- Grips soft 1.2 mm aluminium welding wire and pushes it along. Rolls work in pairs, one above the other, on shafts 40 mm apart that can close a little further under pressure.
- It slides onto a gear's hub, 21.96 mm across and 9.5 mm long, against the gear's face. A washer 24 mm across holds it at the other end.
- A 3 mm spring pin (ISO 8752) stands 4 mm out of the gear's face, 15 mm from the axis, and turns the roll. Outside its hole it can spring open to 3.5 mm.
- The wire runs 4.75 mm from the gear's face.
- Pinch: 70 N. Speed: 200 rpm.
- The wire must not be shaved or flattened, since swarf blocks the liner.
- It wears, and is changed on site. Need: 2,400 a year.

Two rolls on 40 mm centres have to close on the wire before they touch each other. I make them 39.8 mm across, which leaves 0.2 mm between the rims. Each has a groove 0.45 mm deep, so the groove floors are 0.2 + 0.9 = 1.1 mm apart and 1.2 mm wire is always pinched.

The groove is a round U of 1 mm radius. Toothed or sharp V grooves grip harder but shave soft wire, and the swarf ends up in the liner.

The roll is turned from O1 with its groove in the middle of the 9.5 mm width. Then it is hardened against wear, and the 22 mm bore is ground, so it slides on the hub with 0.04 mm of play and runs true. The hole for the drive pin is 5 mm deep and 3.7 mm across, and is drilled before hardening. At 3.2 mm it would be up to 0.3 mm too small for the pin's free end, and the roll might jam on it; 3.7 mm leaves the pin at least 0.2 mm of play, and 2.15 mm of steel between hole and bore. To change the roll, the fitter takes out the axle screw with its washer and pulls the roll off by hand.

The model, in build123d:

```python
"""Feed roll."""

import math
from collections import namedtuple
from build123d import *

STOCK = 3
LEAD = 0.5
PITCH = {3: 0.5, 4: 0.7, 5: 0.8, 6: 1, 8: 1.25, 10: 1.5, 12: 1.75, 16: 1.5, 18: 1}  # the last two are fine threads
FEED_MODULE = 1
FEED_GEAR = 40
ROLL_WIDE = 9.5
ROLL_BORE = 22
WAYS = {"+X": Vector(1, 0, 0), "-X": Vector(-1, 0, 0), "+Y": Vector(0, 1, 0), "-Y": Vector(0, -1, 0), "+Z": Vector(0, 0, 1), "-Z": Vector(0, 0, -1)}
DRILL_POINT = math.tan(math.radians(20))
Cut = namedtuple("Cut", "name kind out level spots d depth", defaults=(0, 2 * STOCK))


def sign(out):
    return 1 if out[0] == "+" else -1


def point(out, level, spot=(0, 0)):
    k = "XYZ".index(out[1])
    return Vector(*spot[:k], level, *spot[k:])


def site(out, level, spot=(0, 0), turn=0):
    """A place on a face: z points out of it, and x lies at the angle turn among the spots."""
    return Location(Plane(point(out, level, spot), point(out, 0, polar(1, turn)), WAYS[out]))


def polar(r, angle, about=(0, 0)):
    return about[0] + r * math.cos(math.radians(angle)), about[1] + r * math.sin(math.radians(angle))


def tangents(circles):
    """The outward direction, in degrees, of the straight that leaves each circle."""
    pairs = zip(circles, circles[1:] + circles[:1])
    return [math.degrees(math.atan2(b[1] - a[1], b[0] - a[0]) - math.acos((a[2] - b[2]) / math.dist(a[:2], b[:2]))) for a, b in pairs if a != b]


def outline(circles):
    """The sketch inside a string drawn round the circles."""
    normals = tangents(circles)
    with BuildSketch() as sketch:
        if not normals:
            with Locations(circles[0][:2]):
                Circle(circles[0][2])
        else:
            with BuildLine():
                for k, (u, v, r) in enumerate(circles):
                    come, go, following = normals[k - 1], normals[k], circles[(k + 1) % len(circles)]
                    arc = (go - come) % 360 if r > 0 else -((come - go) % 360)
                    if r:
                        ThreePointArc(*(polar(r, come + arc * f, (u, v)) for f in (0, 0.5, 1)))
                    Line(polar(r, go, (u, v)), polar(following[2], go, following[:2]))
            make_face()
    return sketch.sketch


def laid(circles, axis, level):
    plane = {"X": Plane.YZ.offset(level), "Y": Plane.XZ.offset(-level), "Z": Plane.XY.offset(level)}[axis]
    return (plane * outline(circles)).face()


def slab(circles, start, end, axis="Y"):
    with BuildPart() as part:
        extrude(laid(circles, axis, start), abs(end - start), WAYS["+" + axis] * math.copysign(1, end - start))
    return part.part


def turned(profile, place=Location()):
    """A body of revolution about z through the corners (radius, z), or (radius, z, chamfer)."""
    with BuildPart() as part:
        with BuildSketch(Plane(place * Location(Plane.XZ))):
            with BuildLine():
                Polyline(*chamfered(profile), close=True)
            make_face()
        revolve(axis=Axis.Z.located(place))
    return part.part


def chamfered(profile):
    corners = []
    for k, (r, z, *size) in enumerate(profile):
        for other in (profile[k - 1], profile[(k + 1) % len(profile)]) if size else (None,):
            f = size[0] / math.dist((r, z), other[:2]) if size else 0
            corners.append((r + f * (other[0] - r), z + f * (other[1] - z)) if size else (r, z))
    return corners


def sleeve(bore, d, start, end):
    return [(bore / 2, start), (d / 2, start), (d / 2, end), (bore / 2, end)]


def tap_drill(cut):
    """Diameter and depth of the hole under a thread."""
    return round(cut.d - PITCH[cut.d] + 0.01, 1), cut.depth + 2 * PITCH[cut.d]


def cutters(cuts):
    """The metal that the features take away."""
    solids = []
    for cut in cuts:
        r, way = cut.d / 2, sign(cut.out)
        if cut.kind in ("face", "pocket"):
            solids.append(slab(cut.spots, cut.level, cut.level + way * cut.depth * (1 if cut.kind == "face" else -1), cut.out[1]))
            continue
        if cut.kind == "back":
            solids.append(turned(sleeve(cut.d, 2 * cut.d, -cut.depth, 0), site(cut.out, cut.level)))
            continue
        wall = [(r, -cut.depth), (r, 0)]
        if cut.kind == "tap":
            core, deep = tap_drill(cut)
            wall = [(core / 2, -deep), (core / 2, -cut.depth), *wall]
        if cut.kind == "ream":
            wall = [(r - 0.1, -cut.depth - 1), (r - 0.1, -cut.depth), *wall]
        if cut.kind == "bore":
            wall = [(r, -cut.depth), (r, -LEAD), (r + LEAD, 0)]
        cone = wall[0][0] * DRILL_POINT * (cut.kind in ("drill", "ream", "tap"))
        tool = turned([(0, wall[0][1] - cone), *wall, (0, 0)])
        solids += [site(cut.out, cut.level, spot) * tool for spot in cut.spots]
    return solids


def machined(blank, cuts):
    with BuildPart() as part:
        add(blank)
        for cut in cuts:
            add(cutters([cut]), mode=Mode.SUBTRACT)
    return part.part


DRIVE_PIN = [(15, 0)]
ROLL_R = FEED_MODULE * FEED_GEAR / 2 - 0.1
ROLL_PROFILE = [(*corner, LEAD) for corner in sleeve(ROLL_BORE, 2 * ROLL_R, 0, ROLL_WIDE)]
ROLL_CUTS = [Cut("drive pin", "drill", "-Z", 0, DRIVE_PIN, 3.7, 5)]  # the spring pin's free end can open to 3.5
GROOVE_R, GROOVE_DEEP = 1, 0.45  # a pair pinches the wire before the rims meet; the radius is that of the nearest tool

with BuildPart() as roll:
    add(turned(ROLL_PROFILE))
    with Locations((0, 0, ROLL_WIDE / 2)):
        Torus(ROLL_R - GROOVE_DEEP + GROOVE_R, GROOVE_R, mode=Mode.SUBTRACT)

result = machined(roll.part, ROLL_CUTS)
```
